An electrical cabinet on a machine needs its rear door, and the hall is dusty. The opening is 470 mm wide and 750 mm high.

Datum: the centre of the opening and the cabinet's outer wall. Left and right are as drawn from inside.

- Two bought hinges stand 250 mm above and below centre, their pins 256.5 mm to the left. Their leaves lie on the door's outer face, 15 mm out from the wall. Each has two M6 screws, 24 mm from the pin line and 24 mm apart.
- A quarter-turn lock sits 202 mm to the right at mid-height. It needs a 22.5 mm hole with flats 20.1 mm apart.
- A hollow stick-on seal, 10 mm wide and 16 mm high, runs round the opening. It pushes back with 50 N per metre when squeezed about 3 mm.
- An earth stud, M6, goes 190 mm left and 325 mm below centre.

10 a year. The door is opened only for service.

The seal pushes along all four edges, but only one lock and two hinges hold the door. It needs stiff edges, so I fold a rim on every side. A shallow tray of 2 mm aluminium, laser-cut, folded and powder-coated, does this without welding.

With the outer face 15 mm from the wall, 2 mm sheet leaves 13 mm for the seal. Its 16 mm is then squeezed by the 3 mm it wants. The rims are 13 mm high overall and stop 2 mm short of the wall, so the seal makes contact and the metal doesn't.

The door measures 510 x 790 mm and laps the opening by 20 mm all round, enough for the 10 mm seal and the fold. Pressed-in M6 nuts for the hinges sit in 8.7 mm holes. The flats in the lock's hole stop it turning, and the earth stud has a 6 mm hole.

The corners lie far from the single lock. I would check the seal there on the first door.

CAD program (CadQuery, mm):

```python
"""Cabinet door. The rear door laps the opening all round, on a seal.

Drawn from inside, y up: the opening's centre is at x = 0, y = 795. z = 0 is the door's outer face, and the cabinet's outer wall is at z = 15."""

import math

import cadquery as cq

M6_CLINCH = 8.7
PANEL_T = 2
HINGE_HOLE = 24
HINGE_PITCH = 24
HATCH_W, HATCH_H, HATCH_Z, HATCH_LAP, HATCH_PROUD, HATCH_HINGES, CAM_X = 470, 750, 795, 20, 15, (-250, 250), 202
CAM_HOLE = 22.5
CAM_FLATS = 20.1
HATCH_HINGE_X = -HATCH_W / 2 - HATCH_LAP - 1.5
HATCH_STUD = (-190, 470)


def about(size, middle=0):
    return middle - size / 2, middle + size / 2


def fold(section, length, height, t):
    """A square flange on the edge of a sheet's outer face, centred on the section's workplane; the inside radius is one thickness."""
    outer, s = 2 * t, math.sqrt(0.5)
    return (
        section.moveTo(0, 0)
        .threePointArc((outer * s, outer * (1 - s)), (outer, outer))
        .lineTo(outer, height)
        .lineTo(outer - t, height)
        .lineTo(outer - t, outer)
        .threePointArc(((outer - t) * s, outer - (outer - t) * s), (0, t))
        .close()
        .extrude(length / 2, both=True)
    )


def grid(xs, ys):
    return [(x, y) for x in xs for y in ys]


HATCH_SCREW_ZS = [z for hinge in HATCH_HINGES for z in about(HINGE_PITCH, HATCH_Z + hinge)]

rim = HATCH_PROUD - 2

# The flat sheet between the bends
flat_w = HATCH_W + 2 * HATCH_LAP - 4 * PANEL_T
flat_h = HATCH_H + 2 * HATCH_LAP - 4 * PANEL_T
centre = (0, HATCH_Z, 0)
door = cq.Workplane("XY", origin=centre).box(flat_w, flat_h, PANEL_T, centered=(True, True, False))

# Flanges on all four edges; the corners are relieved
right = fold(cq.Workplane("XZ", origin=(flat_w / 2, HATCH_Z, 0)), flat_h - PANEL_T, rim, PANEL_T)
rear = fold(cq.Workplane("YZ", origin=(0, HATCH_Z + flat_h / 2, 0)), flat_w - PANEL_T, rim, PANEL_T)
for flange in (right, rear):
    door = door.union(flange).union(flange.rotate(centre, (0, HATCH_Z, 1), 180))

# Hinge screws
door = door.cut(
    cq.Workplane("XY")
    .pushPoints(grid([HATCH_HINGE_X + HINGE_HOLE], HATCH_SCREW_ZS))
    .circle(M6_CLINCH / 2)
    .extrude(PANEL_T)
)

# Cam lock, a round hole with two flats
cam = cq.Workplane("XY", origin=(CAM_X, HATCH_Z, 0))
door = door.cut(
    cam.circle(CAM_HOLE / 2)
    .extrude(PANEL_T)
    .intersect(
        cq.Workplane("XY", origin=(CAM_X, HATCH_Z, 0)).rect(CAM_FLATS, CAM_HOLE + 1).extrude(PANEL_T)
    )
)

# Stud
door = door.cut(cq.Workplane("XY").pushPoints([HATCH_STUD]).circle(6 / 2).extrude(PANEL_T))

result = door
```
